When a vibrating machine sways 3° as it runs down, the highest of its support springs is pulled with about 31 N, and both its ends must stay on their seats. Each spring is 31.8 mm outside and 24.8 mm inside, of 3.5 mm wire with 7.5 mm between turns and one closed, ground turn at each end; in its end, on the same axis, stands a rubber plug with a 23 mm tip round a 12 mm steel sleeve, which takes an M8 bolt and ends 2 mm below the tip. The part that locks them goes in after the spring is fitted, must press the rubber down to the sleeve, and works in water and grit; 6,000 a year.

A flat piece can do both jobs, so I laser cut it from 2.5 mm stainless sheet, which needs no tool and no plating in the wet.

The 23.5 mm disc covers the whole rubber tip and presses it down 2 mm, which swells the plug against the coil. It still passes the spring's 24.8 mm bore with 0.65 mm all round. Its 8.4 mm hole fits the M8 bolt, and the disc lands on the sleeve, so the bolt tightens on steel.

One tongue, 12 mm wide, reaches 17 mm from the axis. The wire's outside lies at 15.9 mm, so the tongue spans it fully and hooks it when the spring is pulled. With a single tongue the piece can be wound in along the coil like a nut. It can't start at the closed end turn, so the disc first slips in flat from the side between two open turns, with the tongue trailing. At 2.5 mm thick it runs free in the 7.5 mm gap.

The tongue's corners have a 1.5 mm radius, and tumbling takes off the burr, because a nick in the wire could start a crack.

The part in OpenSCAD (millimetres):

```openscad
// Spring keeper. Bolted on the rubber plug, with its tongue between two coils: it runs clear of both, and hooks the wire when the spring is pulled or pried.

$fn = 96;

keeper_d = 23.5;
keeper_t = 2.5;
keeper_bore = 8.4;
keeper_tongue_w = 12;
keeper_reach = 17;  // from the axis; the tongue spans the spring's wire
keeper_corner_r = 1.5;

eps = 0.01;

module tongue() {
    offset(r = keeper_corner_r)
        offset(delta = -keeper_corner_r)
            translate([-keeper_reach, -keeper_tongue_w / 2])
                square([keeper_reach, keeper_tongue_w]);
}

module plan() {
    // rounds the inner corners where the tongue meets the disc
    offset(r = -keeper_corner_r)
        offset(delta = keeper_corner_r)
            union() {
                circle(d = keeper_d);
                tongue();
            }
}

difference() {
    linear_extrude(height = keeper_t)
        plan();
    translate([0, 0, -eps])
        cylinder(d = keeper_bore, h = keeper_t + 2 * eps);
}
```
